A mowing robot that lives outdoors has a moulded plastic hull closed by a screwed lid. This part keeps rain and dust out of the joint.

- The hull's rim is flat and 24 mm wide. From the front axle and the centreline, its outer corners lie at (±66, −176), (±187, −148), (±187, 566) and (±55, 598) mm, with radii of 520, 27, 55 and 420 mm. Its inner corners have radii of 496, 10, 31 and 396 mm.
- Ten screws pass through 10 mm spacers at (±100, −153), (±174, −12), (±174, 210), (±174, 436) and (±97, 574).
- The spacers hold the gap at 2.5 mm. Between screws it may open to 3.5 mm.
- Closing force: at most 100 N a screw, as rim and lid are soft.
- The lid is opened for service.
- 100 a year.

The seal must still touch where the gap opens to 3.5 mm, yet press lightly. I take soft closed-cell foam, 4 mm thick. It is squeezed to 2.5 mm at the screws and keeps 0.5 mm of squeeze at the widest place, where a 3 mm sheet would let water through.

The foam needs about 10 kPa at a quarter squeeze and perhaps 15 kPa here. On some 46,000 mm² that is 690 N, or 69 N a screw.

It is one closed ring, laser-cut from sheet, so there is no joint to leak and no die to pay for. The outer edge stands 1.5 mm inside the rim, which leaves room for the foam to bulge, and the inner edge follows the rim. The holes are 11 mm, to clear the spacers, and leave 6 mm of foam outside the screws along the sides.

CAD program (FreeCAD, mm):

```python
"""Lid gasket."""

import math
import FreeCAD as App
import Part
from FreeCAD import Vector

SIDES = (1, -1)


def both(half):
    """A half outline with its mirror image."""
    return [*half, *[(-u, v, r) for u, v, r in reversed(half)]]


LID_FOAM = 4
DECK_HALF, NOSE_Y, TAIL_Y = 187, -176, 598
DECK_PLAN = [(66, NOSE_Y, 520), (DECK_HALF, -148, 27), (DECK_HALF, 566, 55), (55, TAIL_Y, 420)]
RIM_W = 24  # the flange under the lid
DECK_MOUTH = [(x, y, max(r, RIM_W + 10)) for x, y, r in DECK_PLAN]
LID_SCREWS = [(s * x, y) for s in SIDES for x, y in ((100, -153), (174, -12), (174, 210), (174, 436), (97, 574))]


def outline(corners, inset=0):
    """A face from corners (u, v, radius), drawn in by inset."""
    spots = [Vector(u, v, 0) for u, v, r in corners]
    hand = math.copysign(1, sum(a.cross(b).z for a, b in zip(spots, spots[1:] + spots[:1])))
    ends, edges = [], []
    for k, corner in enumerate(corners):
        into = (spots[k] - spots[k - 1]).normalize()
        out = (spots[(k + 1) % len(spots)] - spots[k]).normalize()
        turn = math.atan2(into.cross(out).z, into.dot(out))
        inward = Vector(0, 0, hand).cross(into + out).normalize()
        spot = spots[k] + inward * (inset / math.cos(turn / 2))
        radius = max(corner[2] - inset * hand * math.copysign(1, turn), 0)
        reach = radius * abs(math.tan(turn / 2))
        middle = spot + (out - into).normalize() * (radius * (1 / math.cos(turn / 2) - 1))
        ends.append((spot - into * reach, middle, spot + out * reach))
    for k, (start, middle, end) in enumerate(ends):
        last = ends[k - 1][2]
        if (start - last).Length > 1e-6:
            edges.append(Part.LineSegment(last, start).toShape())
        if (end - start).Length > 1e-6:
            edges.append(Part.Arc(start, middle, end).toShape())
    return Part.Face(Part.Wire(edges))


gasket = outline(both(DECK_PLAN), 1.5).extrude(Vector(0, 0, LID_FOAM))
mouth = outline(both(DECK_MOUTH), RIM_W).extrude(Vector(0, 0, LID_FOAM))
holes = [Part.makeCylinder(5.5, LID_FOAM, Vector(x, y, 0)) for x, y in LID_SCREWS]
gasket = gasket.cut([mouth, *holes])

result = gasket
Part.show(result)
```
